A boat's tracking blade hangs on a stainless pin, 4.94 mm in diameter, that passes upright through an aluminium holder. Design the bearing piece that goes into each end of the holder; one design serves both ends.

Measured from each end face, the holder has a 7.0 mm bore, 2.7 mm deep, and beyond it a 5.2 mm clearance hole. The faces are 11 mm apart, and the holder is 11 mm wide there. An 8 mm shoulder on the pin bears upward against the lower piece. At the top, the pin stops 0.5 mm below the holder's face and has a 0.4 mm chamfer.

A knock on the blade loads the lower piece with 73 N and the upper with 63 N, both sideways. The pin is turned only when the blade is set, then locked. Everything is wet with salt water. Six a year.

The pin hardly turns, so this is a seat more than a running bearing. It should keep wet stainless steel from rubbing on the aluminium. Acetal does that, takes up little water and turns cleanly from rod.

The body is 7.06 mm in diameter for a light press into the 7.0 mm bore, with a 0.3 mm chamfer to start it. It is 2.5 mm long, so it stops 0.2 mm short of the bottom and its flange always seats. The flange, 8.5 mm across and 0.8 thick, covers the pin's 8 mm shoulder.

The bore is reamed to 5.0 mm, which gives 0.06 mm of play. Pressing may close it, and then a reamer is run through again.

The upper piece is the worse loaded, because the pin touches only 2.5 - 0.5 - 0.4 = 1.6 mm of it: 63 / (4.94 x 1.6) = 8 MPa, well within acetal's strength.

The part in FreeCAD (millimetres):

```python
"""Stock bush."""

import FreeCAD as App
import Part
from FreeCAD import Vector

STOCK_D = 5
STOCK_SEAT, STOCK_FLANGE, STOCK_BUSH_PRESS = (7, 2.5), (8.5, 0.8), 0.06  # of each bush: diameter, length
LEAD_IN = 0.3  # chamfer round the end of the body that enters the holder


def stock_bush_profile():
    r, (flange, thick) = (STOCK_SEAT[0] + STOCK_BUSH_PRESS) / 2, STOCK_FLANGE
    return [(r - LEAD_IN, -STOCK_SEAT[1]), (r, LEAD_IN - STOCK_SEAT[1]), (r, 0), (flange / 2, 0), (flange / 2, thick)]


profile = stock_bush_profile()
hole = STOCK_D

outline = [(hole / 2, profile[0][1]), *profile, (hole / 2, profile[-1][1])]
points = [Vector(x, 0, z) for x, z in outline]
face = Part.Face(Part.makePolygon(points + points[:1]))
part = face.revolve(Vector(0, 0, 0), Vector(0, 0, 1), 360)

result = part
Part.show(result)
```
